We need a sliding guide between two square steel tubes on a concrete-cutting robot. The outer tube is fixed, 500 mm long, with a 70 mm square bore and 5 mm inside corner radii. The inner bar is 60 mm square with 8 mm corner radii and slides at up to 40 mm/s in short moves. At worst the bar presses with 20 kN on one face near the mouth. Slurry and spray reach the slide, and nobody will grease it reliably. Two M8 screws come through one face of the outer tube, on its centreline, 30 mm from each end; their tips stand 4.5 mm inside the bore and must stop the guide from creeping out. It should be replaceable from the end. We use 120 a year.

The guide has to slide dry in dirty water, so I make it of acetal, which needs no grease and does not rust. A square tube sawn to 500 mm supports the bar on all four faces and pushes in from the end.

Outside it is 69.8 mm, 0.1 mm clear per side in the bore. Its 6 mm corners stay clear of the tube's 5 mm ones. The wall is 4.7 mm, which leaves a 60.4 mm opening and 0.2 mm per side round the bar.

If the 20 kN spreads over the first 100 mm of the bar's 44 mm flat, the pressure is 20,000 / 4,400 = 4.5 MPa, which acetal bears well in short moves.

Two 12 mm holes in one wall, 30 mm from the ends, take the screw tips. Close holes of 8.1 mm would let the 440 mm between the screws differ by only 0.1 mm, and acetal outgrows steel by about 440 x 0.0001 x 20 = 0.9 mm over 20 °C. Holes of 12 mm allow 4 mm. The guide can then shift 2 mm either way, and the pressure on that wall would be 20,000 / 4,290 = 4.7 MPa. The tips reach 4.5 mm from the steel, so they stop about 0.3 mm short of the sliding face with the guide centred, but only 4.7 - 4.5 = 0.2 mm short when the bar presses that wall against the steel. Once grit has worn that much away, they score the bar. I therefore ask the outer tube's designer for a 1.6 mm washer under each screw's head: the tips then reach 2.9 mm, still hold the guide and leave 1.8 mm to wear.

CAD program (build123d, mm):

```python
"""Long liner."""

from build123d import *

SLEEVE = 80
LINER, LINER_WALL, LINER_R = 69.8, 4.7, 6
LONG_SLEEVE_L = 500
LINER_SCREW_IN = 30


def outline(corners, radius=0):
    """A face through corners (x, y) or (x, y, radius); radius rounds those that name none."""
    turn = sum(a[0] * b[1] - a[1] * b[0] for a, b in zip(corners, [*corners[1:], corners[0]]))
    corners = corners if turn > 0 else corners[::-1]
    face = Face(Wire.make_polygon([c[:2] for c in corners]))
    for x, y, *own in corners:
        if r := own[0] if own else radius:
            face = face.fillet_2d(r, [face.vertices().sort_by_distance((x, y, 0))[0]])
    return face


def oblong(x0, x1, y0, y1, radius=0):
    return outline([(x0, y0), (x1, y0), (x1, y1), (x0, y1)], radius)


def square(size, radius, at=(0, 0)):
    return oblong(at[0] - size / 2, at[0] + size / 2, at[1] - size / 2, at[1] + size / 2, radius)


def barrel(d, z0, z1, at=(0, 0), on=Plane.XY, mode=Mode.ADD):
    with Locations(on.location * Pos(*at, (z0 + z1) / 2)):
        Cylinder(d / 2, abs(z1 - z0), mode=mode)


def square_tube(size, wall, radius, length):
    extrude(square(size, radius) - square(size - 2 * wall, max(radius - wall, 0)), length)


length = LONG_SLEEVE_L

with BuildPart() as part:
    square_tube(LINER, LINER_WALL, LINER_R, length)
    for z in (LINER_SCREW_IN, length - LINER_SCREW_IN):  # for the tips of the M8 keeper screws, with room for the acetal to grow
        barrel(12, 0, SLEEVE, at=(0, z), on=Plane.XZ, mode=Mode.SUBTRACT)

result = part.part
```
